- Outer half of a toy robot's arm. It closes on an inner half and holds the hand between them. One shape must serve the left and the right arm.
- Distances are forward from the shoulder axis; the two halves meet in an upright plane.
- The inner half's outline runs from 7.3 mm behind the axis to the wrist at 26. It is 18.6 mm high near the shoulder and 14.4 at the wrist.
- The inner half has a hole for a 2 mm screw at 10.8, and a 2.3 mm socket 4.1 deep at 21.5. Round both, its face lies 0.8 mm back from the joint plane, from which the 4.1 is measured.
- The hand has an H-shaped key, 6.1 wide and 9.2 high, reaching back from the wrist to 18.7. Its upright web is 1.45 thick, lies in the joint plane, and has a 2.3 mm hole at 21.5.
- The hand is 12.4 mm wide at the wrist and ends at 35. A child pushes its tip sideways with 20 N.
- 200,000 a year.

The sideways push tries to tip the hand about the wrist's edge. It acts 9 mm beyond the wrist: 20 × 9 / 6.2 = 29 N on whatever holds the key back. A 2.2 mm pin, moulded on this half, passes through the key's web and 3.6 mm beyond the joint into the inner half. Held on both sides, it sees about 4 MPa in shear.

A 1.4 mm wall closes the wrist. Half of a window in it fits round the key, with 0.05 mm of room in all, and stops the hand from twisting.

The rest is a half shell with a 1.4 mm wall, injection moulded in ABS and drawn straight outward. One boss takes the screw, whose head is then on the inner side, out of sight. Outside are a shoulder disc of 10.6 mm and two panel lines, 0.35 mm deep. Everything is symmetrical top to bottom, so the same piece turned over fits the other arm.

The model, in CadQuery:

```python
"""Outer arm. The origin lies on the shoulder axis, in the joint plane; forward is -y, outward is +x and up is z."""

import math
import cadquery as cq

FINE_DRAFT = 0.6
PILOT = 1.6
BOSS = 4.2
ARM = [(-7.3, 2.4, 3), (-6.2, 4.6, 6.2), (-3, 6.1, 8.5), (2, 6.5, 9.3), (10, 6.6, 9.1), (18, 6.5, 8.3), (26, 6.2, 7.2), (30, 5.7, 6.5), (33, 4.6, 5.1), (35, 2.2, 2.5)]
ARM_FULL, ARM_WALL, WRIST, GROOVE = 2.7, 1.4, 26, (0.5, 0.35)
ARM_LINES = [(3, 6.3), (WRIST + 1, 2.7)]
DISC_D, DISC_X, DISC_Y = 10.6, 7, -0.5
ARM_SCREW_Y, ARM_PIN_Y, ARM_PIN = -10.8, -21.5, (2.2, 3.6)
HAND_KEY = (6.1, 9.2)
KEY_END = ARM_PIN_Y + 2.8
WRIST_SEAT = 1.4
TAB_T = 1.6
X = cq.Vector(1, 0, 0)


def slope(degrees):
    return math.tan(math.radians(degrees))


def polar(radius, degrees):
    return radius * math.cos(math.radians(degrees)), radius * math.sin(math.radians(degrees))


def post(at, way, d, length, draft=FINE_DRAFT):
    """A boss or a hole, d across at its start, that widens by the draft along its way."""
    if draft:
        solid = cq.Solid.makeCone(d / 2, d / 2 + length * slope(draft), length, cq.Vector(at), way)
    else:
        solid = cq.Solid.makeCylinder(d / 2, length, cq.Vector(at), way)
    return cq.Workplane(obj=solid)


def pilot(at, way, depth):
    """The cored hole for a tapping screw, which narrows on its way in."""
    return post(at, way, PILOT + 0.1, depth, -FINE_DRAFT)


def rib(plane, at, size, length, draft=FINE_DRAFT):
    """A rib or a notch with that size on the plane, that widens by the draft along its length."""
    grow = 2 * length * slope(draft)
    return (
        cq.Workplane(plane, origin=at)
        .rect(*size)
        .workplane(offset=length)
        .rect(size[0] + grow, size[1] + grow)
        .loft(ruled=True)
    )


def oval(y, half, high, full, start=97.5):
    """A section that is an ellipse at fullness 2 and squarer above."""
    points = []
    for k in range(24):
        u, v = polar(1, start + 15 * k)
        r = (abs(u) ** full + abs(v) ** full) ** (-1 / full)
        points.append(cq.Vector(half * r * u, y, high * r * v))
    edge = cq.Edge.makeSpline(points, periodic=True, parameters=list(range(25)))
    return cq.Wire.assembleEdges([edge])


def inset_rows(rows, inset):
    """The rows of a surface that lies inset under the given one; the flat ends move in by the inset too."""
    out = []
    for k, (s, w, h) in enumerate(rows):
        a, b = rows[max(k - 1, 0)], rows[min(k + 1, len(rows) - 1)]
        lean = math.atan2(b[1] - a[1], b[0] - a[0])
        end = (k == 0) - (k == len(rows) - 1)
        if end:
            along, radial = end * inset, inset * (1 - abs(math.sin(lean))) / math.cos(lean)
        else:
            along, radial = inset * math.sin(lean), inset * math.cos(lean)
        out.append((s + along, w - radial, h - radial))
    return out


def arm_form(inset):
    sections = [oval(-s, w, h, ARM_FULL) for s, w, h in inset_rows(ARM, inset)]
    return cq.Workplane(obj=cq.Solid.makeLoft(sections))


def arm_shell():
    """The arm up to the wrist, with its panel lines."""
    (start, high), (end, low) = ARM_LINES
    shell = arm_form(0)
    core = arm_form(GROOVE[1])
    for up in (1, -1):
        line = [(-start, up * high), (-end, up * low), (-end, up * (low + GROOVE[0])), (-start, up * (high + GROOVE[0]))]
        shell = shell.cut(cq.Workplane("YZ").polyline(line).close().extrude(10, both=True).cut(core))
    return shell.cut(cq.Workplane("XY").box(30, 30, 30).translate((0, -WRIST - 15, 0)))


def wrist_seat():
    """The wall at the wrist, on the outer side, with its window for the hand's key"""
    window = rib("XZ", (0, KEY_END, 0), (HAND_KEY[0] + 0.05, HAND_KEY[1] + 0.05), 20)
    return rib("YZ", (-1, -WRIST, 0), (2 * WRIST_SEAT, 20), 9).cut(window)


d, length = ARM_PIN
arm = (
    post((DISC_X, DISC_Y, 0), -X, DISC_D, 3, 3)
    .faces(">X").edges().fillet(0.5)
    .union(arm_shell())
    .cut(arm_form(ARM_WALL).cut(wrist_seat()))
    .cut(cq.Workplane("XY").box(30, 100, 30).translate((-15, 0, 0)))
)

# The pin for hand and inner half, and the screw boss
arm = (
    arm.union(post((TAB_T / 2, ARM_PIN_Y, 0), X, d + 0.8, 4.7))
    .union(post((TAB_T / 2, ARM_PIN_Y, 0), -X, d, length + 0.4, 0))
    .union(post((0.4 - length, ARM_PIN_Y, 0), -X, d, 0.4, -45))
    .union(post((-TAB_T / 2, ARM_SCREW_Y, 0), X, BOSS, 6.5))
    .cut(pilot((-TAB_T / 2, ARM_SCREW_Y, 0), X, 6))
)

result = arm
```
